The hood of a lab machine is a formed ABS shell with an aluminium sheet inside it, and along the bottom there's an open 3 mm gap between the two. People lift the hood there, and an ultraviolet lamp burns behind it, so the gap needs a filler.

The sheet is 444 mm wide and ends flush with the shell's lower edge. The shell's inside is flat over about 450 mm. A lamp connector's nut stands in the gap from 35 mm above the edge. Lifting puts up to 50 N on the edge. It gets wiped with bleach. 200 a year.

A flat filler needs no tool: I laser-cut it from 3 mm ABS sheet, the thickness of the gap. ABS bonds well to the shell and moves with it when warm. It also stops ultraviolet light.

The strip is 444 mm long, the same as the inner sheet, so it closes the gap over the sheet's full width and stays within the shell's flat. It is 22 mm wide from the lower edge up, which ends 13 mm short of the connector's nut.

That gives 444 × 22 = 9,770 mm² of bond on each face. A 50 N lift hardly loads it, and the shell can't be squeezed against the sheet by a hand. The corners get R1, enough to take off the sharp point without opening a gap.

CAD program (CadQuery, mm):

```python
"""Edge strip. y runs up the hood, whose lower edge lies at y = -4."""

import cadquery as cq

HOOD_SKIRT = 4  # from y = 0 down to the hood's lower edge
HOOD_LOW = 22
HOOD_GROOVE = 19
HOOD_LINER_W = 444
EDGE_STRIP_L = 18

result = (
    cq.Workplane("XY")
    .center(0, (EDGE_STRIP_L - HOOD_SKIRT) / 2)
    .rect(HOOD_LINER_W, HOOD_SKIRT + EDGE_STRIP_L)
    .extrude(HOOD_LOW - HOOD_GROOVE)
    .edges("|Z")
    .fillet(1)
)
```
